- One of the two side walls of a rear-tipping hopper, for wet soil, gravel and prunings.
- Datum: the rear end of the hopper floor's long edge. The edge runs 975 mm forward, level, on a 25 mm tube.
- The wall leans outward by 27° from upright. Its top is 393 mm above the floor.
- In front it meets a wall that rises at 39.5° from the floor edge's front end.
- The load leaves over a lip 330 mm behind the datum and 272 mm up, with a 25 mm tube under it. The side must guide it past there. A sheet chute, welded to the wall's inner face, rises at 12° to the lip from 950 mm ahead of the datum. Struts to the lip rise at 39.5° from the datum.
- 25 mm tubes will be welded along its upper edges, outside, and one up the slant, 510 mm ahead of the datum.
- With the hopper down, nothing may reach 465 mm behind the datum.
- Soil presses with up to 3.5 kPa; people lean on the free edges.
- 120 a year, left and right.

The tubes carry the edges, so the wall itself can be thin: 1.2 mm DC01, cut by laser. I keep it flat, without a single fold. The same blank, turned over, then serves both sides.

Up the slant the sheet measures 393 / cos 27° = 441 mm. Its rear edge follows the struts' 39.5°. Carried up to full height, that edge would end 393 / tan 39.5° = 477 mm behind the datum, beyond the limit. So from 75 mm behind the datum the top edge drops by 20°. The sheet then ends 363 mm behind, still 33 mm past the lip, and leaves room for the tube along it.

The foot reaches 1 mm below the floor line, to the round corner of the tube there. Both end edges are set back 0.7 mm: in front for the corner seam, behind to clear the tube under the lip. The blank, 1,814 mm long, is too large to tumble, so the top, spout and rear edges are broken by 0.3 mm by hand.

The part in CadQuery (millimetres):

```python
"""Hopper side. The brief's datum lies at x = -615, y = 0; x runs forward, and y up the slant from the floor's edge.
The foot reaches down to the round corner of the tube there."""

import math
import cadquery as cq


def sin(degrees):
    return math.sin(math.radians(degrees))


def cos(degrees):
    return math.cos(math.radians(degrees))


def tan(degrees):
    return math.tan(math.radians(degrees))


SKIN = 1.2
EDGE_BREAK = 0.3  # on sheet edges that a hand meets after welding; those in seams stay square
PAN_Z = 940
PAN_X = (-615, 360)
RIM_Z = 1333
SIDE_LEAN, FRONT_SLOPE, REAR_SLOPE, SPOUT_DROP = 27, 39.5, 39.5, 20
SPOUT_X = -690
SIDE_SLANT = (RIM_Z - PAN_Z) / cos(SIDE_LEAN)
FRONT_SLANT = (RIM_Z - PAN_Z) / sin(FRONT_SLOPE)
RIM_X = PAN_X[1] + FRONT_SLANT * cos(FRONT_SLOPE)

edges_broken = True

lean, foot = cos(SIDE_LEAN) / tan(REAR_SLOPE), 1
spout = (SIDE_SLANT - (SPOUT_X - PAN_X[0]) * tan(SPOUT_DROP)) / (1 + lean * tan(SPOUT_DROP))
rear, back = PAN_X[0] + SKIN * sin(SIDE_LEAN) / tan(REAR_SLOPE), SKIN * sin(SIDE_LEAN) / tan(FRONT_SLOPE)  # set back: in front for the corner seam, behind to clear the tube under the lip
side = (
    cq.Workplane("XY")
    .polyline([
        (rear + lean * foot, -foot),
        (PAN_X[1] - back - lean * foot, -foot),
        (RIM_X - back, SIDE_SLANT),
        (SPOUT_X, SIDE_SLANT),
        (rear - lean * spout, spout),
    ])
    .close()
    .extrude(SKIN)
)
if edges_broken:  # along the rim, the spout and the free rear edge
    side = (
        side.edges("#Z")
        .filter(lambda edge: edge.Center().x < PAN_X[1] and edge.Center().y > 0)
        .chamfer(EDGE_BREAK)
    )

result = side
```
